- Covers the port navigation lamp of a survey boat: it colours the light red and keeps water off the lamp's board.
- Datum: floor of a shallow deck recess, z = 0; x aft, y to starboard, so outboard is -y.
- Recess floor, corners (x, y, radius): (-116, 0, 5), (-4, -31, 25), (120, 2, 5), (0, 25, 330). Its outer 1.7 mm curves upward.
- Lamp board: 76 x 16 x 1.6 mm, flat on the floor, centred at (0, -1). It has six white LEDs and gives off 1.1 W.
- Leave at least 8 mm above the board along its middle, so that the LEDs blend.
- Knocks from boots, branches and transport straps; years of sun, salt water and cleaning.
- 300 a year.

The lens has to be red, tough and clear after years outdoors. Tinted, UV-stabilised polycarbonate gives the colour in the material itself, where it can't scratch off, and takes knocks that would crack acrylic.

The shape is a long, low hump, 177 mm from end to end and about 41 mm across at its widest. It follows the recess and stays on the flat part of its floor. Tapered ends give straps and branches little to catch on.

At its highest it stands 16 mm above the floor. Less a 1.8 mm wall and the board, 12.6 mm remains over the middle LEDs.

It is open underneath and its flanks lean inward from the foot, so it leaves a plain two-part injection mould without slides. The foot is a continuous edge that is bonded to the recess floor; there are no screw holes to leak or start cracks.

The model, in CadQuery:

```python
"""Port lens."""

import cadquery as cq

LENS_ROWS = [(-89, 0, 4, 1.5), (-72, -7, 8, 8), (-48, -12, 15, 13), (-20, -15, 23, 16), (4, -16, 25, 16), (34, -15, 17, 14), (64, -10, 8, 10.5), (88, -4, 1.5, 5)]  # x, y inboard and outboard, height
LENS_HOLLOW = [(-80, -4, 6, 5), *LENS_ROWS[1:-1], (85, -4.8, 2.4, 5.6)]
LENS_WALL = 1.8


def lens_body(rows, wall):
    arches = [
        cq.Workplane("YZ", origin=(x, 0, 0))
        .moveTo(y0 + wall, 0)
        .bezier(
            [
                (y0 + wall + (y1 - y0) / 12, (h - wall) * 4 / 3),
                (y1 - wall - (y1 - y0) / 12, (h - wall) * 4 / 3),
                (y1 - wall, 0),
            ],
            includeCurrent=True,
        )
        .close()
        .val()
        for x, y0, y1, h in rows
    ]
    return cq.Workplane(obj=cq.Solid.makeLoft(arches))


def make_starboard_lens():
    return lens_body(LENS_ROWS, 0).cut(lens_body(LENS_HOLLOW, LENS_WALL))


result = make_starboard_lens().mirror("XZ")
```
